A sealed motor driver of 0.38 kg, 112 x 85 x 19 mm without the potted end that holds its leads and adds 8 mm to its width, has to stand upright behind a battery and shed about 40 W into the aluminium deck below. Its base plate has 4.5 mm holes on a pattern of 100 x 68 mm, and it is put in and taken out from behind. Measured from the battery's rear face, the deck's floor is free up to a flange at 69 mm, and M5 nuts are fixed in the floor at 39 mm, 40 mm to each side of the driver's middle. The place is splashed and shaken. 80 stands are needed a year.

The stand is a heat path first and a bracket second. One laser-cut blank of 5 mm 5052-H32, folded once, gives an unbroken path from driver to deck.

It is as wide as the driver without its potted end, 112 mm, so heat crosses 112 x 5 = 560 mm². From the driver's middle, 57 mm up, 40 W cause a drop of about 40 x 0.057 / (138 x 0.00056) = 30 K. Steel conducts less than half as well.

The upright is 101.5 mm high and has four M4 threads, so the driver's screws go in from behind with no nuts to hold. The driver's lower edge stands 14.5 mm above the deck, just clear of the bend, whose 8 mm inner radius ends at 13 mm.

The foot is 48 mm long. With the upright 3 mm behind the battery it ends 18 mm before the flange, and two 5.5 mm holes meet the deck's nuts.

The model, in OpenSCAD:

```openscad
// Driver stand.

$fn = 96;

eps = 0.01;

ends = [-1, 1];
beam_z = 235;
plate_t = 5;
deck_t = 3;
deck_top = beam_z + deck_t;
stand_x = 159;
stand_foot = 48;
stand_r = 8;
stand_screw_x = 195;
driver_w = 112;
driver_z = 295;
driver_h = 85;
driver_screws = [for (f = ends, e = ends) [e * 50, driver_z + f * 34]];
stand_nuts = [for (e = ends) [stand_screw_x - stand_x, e * 40]];
driver_screw_d = 4;
clear_5 = 5.5;

stand_h = driver_z + driver_h / 2 + 2 - deck_top;

// Points of an arc about c, from angle a to angle b.
function arc(c, r, a, b, n = $fn / 4) =
    [for (i = [0:n]) let (t = a + (b - a) * i / n) c + r * [cos(t), sin(t)]];

// The bent plate from the side: x to the rear, y up.
module stand_profile() {
    bend = [1, 1] * (stand_r + plate_t);
    polygon(concat(
        arc(bend, stand_r + plate_t, 180, 270),
        [[stand_foot, 0], [stand_foot, plate_t]],
        arc(bend, stand_r, 270, 180),
        [[plate_t, stand_h], [0, stand_h]]
    ));
}

// It carries a motor driver, and leads its heat into the deck.
//
// Its origin lies on the deck, in the middle of the upright's front face, 3 mm behind the battery; x points to the rear.
module driver_stand() {
    difference() {
        rotate([90, 0, 0])
            linear_extrude(driver_w, center = true)
                stand_profile();

        for (p = driver_screws)
            translate([-eps, p[0], p[1] - deck_top])
                rotate([0, 90, 0])
                    cylinder(d = driver_screw_d, h = plate_t + 2 * eps);

        for (p = stand_nuts)
            translate([p[0], p[1], -eps])
                cylinder(d = clear_5, h = plate_t + 2 * eps);
    }
}

driver_stand();
```
